This flange carries a grinding spindle's fixed nose tube on the front of its grey iron motor housing. Sizes run rearward from the tube's shoulder.

- **Tube:** steel, shoulder 76.2 mm across; seat 72.040 to 72.059 mm, 36 mm long. It must never loosen.
- **Housing:** end face at 38 mm, 143 mm across, with a ground 110 mm bore. Six M5 threads, 12 mm deep, lie on a 122 mm circle, two level with the axis.
- **Air:** 1 bar, from a 1/8-27 NPT fitting on top to a 4 mm wide groove round the tube, centred at 9.5 mm.
- **Room:** winding from 74 mm; machine slide 73 mm below the axis.

Grinding puts 236 N across the tube, 150 mm ahead of its shoulder, and 100 N rearward. Coolant must stay out of the motor's 0.35 mm air gap. Bearing changes draw the flange off forward. We need 200 a year.

The flange has to hold a long tube true to the motor. Grey iron expands with the housing, and at 200 a year it is turned from sawn blanks without a pattern.

The 72 mm bore is ground for a shrink fit. Warming by 100 K opens it 72 × 10.5 × 10⁻⁶ × 100 = 0.076 mm, more than the greatest interference of 0.059 mm. The front face stops the tube's shoulder.

A 109.975 mm spigot, 8 mm long, can sit only 0.0125 mm off centre, little beside the 0.35 mm air gap. Its groove takes an O-ring against coolant.

The side load makes 236 × 0.188 = 44 N·m at the joint. The most loaded of six M5 screws sees 2 × 44/(6 × 0.061) = 240 N, which is light. Two M6 jacking threads sit between the screws, so they push on plain iron.

The air inlet passes between two screws and narrows to 3 mm at the tube's groove.

CAD program (build123d, mm):

```python
"""Flange."""

from math import radians, tan
from build123d import *

INCH = 25.4
EDGE = 0.5  # broken edges
POINT = tan(radians(20)) / 2  # length of a 140 degree drill point, in diameters
GROUND_PLAY = 0.025
M6 = (6, 1, 5)
AIR_THREAD = (10.24, INCH / 27, 11 / 32 * INCH)  # 1/8-27 NPT, drawn without its taper
GROOVE_W = 2.15
GROOVE_DEPTH = 1.15
GROOVE_AT = 1.5
RELIEF_W, RELIEF_DEPTH = 2, 0.3  # grinding reliefs
FLANGE_D, FLANGE_STEP_D, FLANGE_STEP, FLANGE_T = 134, 140, 19, 38
FLANGE_CIRCLE, SCREWS, SCREW_HOLE, HEAD_HOLE, HEAD_DEPTH = 122, 6, 5.5, 9.5, 5.5
JACK_ANGLE, JACK_TAP, JACK_HOLE = 150, 12, 6.6  # two jacking holes
SPIGOT_D, SPIGOT_L = 110, 8
SEAT_D = 72
AIR_Y, AIR_TAP = 9.5, 13  # purge inlet on top of the flange
AIR_D = 3


def corner(d, z, way, size=EDGE):
    """Chamfer of an outside diameter that begins (way 1) or ends (way -1) at z."""
    return [(d - 2 * size, z), (d, z + way * size)][::way]


def mouth(d, z, way, size=EDGE, length=None):
    """Chamfer of a bore that begins (way 1) or ends (way -1) at z."""
    return [(d + 2 * size, z), (d, z + way * (length or size))][::way]


def groove(d, z, width=RELIEF_W, depth=RELIEF_DEPTH):
    """Section of a groove in the diameter d; in a bore the depth is negative."""
    return [(d, z), (d - 2 * depth, z), (d - 2 * depth, z + width), (d, z + width)]


def o_ring_groove(d, shoulder):
    return groove(d, shoulder + GROOVE_AT, GROOVE_W, GROOVE_DEPTH)


def turned(outside, inside=(), grooves=()):
    with BuildPart() as body:
        with BuildSketch(Plane.XZ):
            Polygon(*[(d / 2, z) for d, z in [*outside, *inside[::-1]]], align=None)
            for section in grooves:
                Polygon(*[(d / 2, z) for d, z in section], align=None, mode=Mode.SUBTRACT)
        revolve(axis=Axis.Z)
    return body.part


def drilled(*steps):
    """A hole along +Z in steps of (diameter, depth), which ends in the drill's point."""
    starts = [0, *(depth for _, depth in steps)]
    walls = [point for (d, depth), start in zip(steps, starts) for point in ((d, start), (d, depth))]
    return turned([(0, 0), *walls, (0, starts[-1] + POINT * steps[-1][0])])


def core_depth(thread, depth):
    return round(depth + 3 * thread[1] + 0.5)


def tapped(thread, depth):
    return drilled((thread[0], depth), (thread[2], core_depth(thread, depth)))


def radial(radius, angle, z):
    """A place on a rim, +Z toward the axis."""
    return Rot(0, 0, angle) * Pos(radius, 0, z) * Rot(0, -90, 0)


SPIGOT_Y = FLANGE_T + SPIGOT_L
FLANGE_RIM = [*corner(FLANGE_D, 0, 1), (FLANGE_D, FLANGE_STEP), *corner(FLANGE_STEP_D, FLANGE_STEP, 1)]
FLANGE_BACK = [*corner(FLANGE_STEP_D, FLANGE_T, -1, 1), (SPIGOT_D - GROUND_PLAY, FLANGE_T), *corner(SPIGOT_D - GROUND_PLAY, SPIGOT_Y, -1)]
FLANGE_INSIDE = [*mouth(SEAT_D, 0, 1), *mouth(SEAT_D, SPIGOT_Y, -1)]
FLANGE_GROOVE = o_ring_groove(SPIGOT_D, FLANGE_T)

with BuildPart() as flange:
    add(turned(FLANGE_RIM + FLANGE_BACK, FLANGE_INSIDE, [FLANGE_GROOVE]))
    with PolarLocations(FLANGE_CIRCLE / 2, SCREWS):
        add(drilled((HEAD_HOLE, HEAD_DEPTH), (SCREW_HOLE, FLANGE_T)), mode=Mode.SUBTRACT)
    with PolarLocations(FLANGE_CIRCLE / 2, 2, JACK_ANGLE):
        add(drilled((M6[0], JACK_TAP), (JACK_HOLE, FLANGE_T)), mode=Mode.SUBTRACT)
    with Locations(radial(FLANGE_D / 2, 90, AIR_Y)):
        add([tapped(AIR_THREAD, AIR_TAP), drilled((AIR_D, FLANGE_D / 2))], mode=Mode.SUBTRACT)

result = flange.part
```
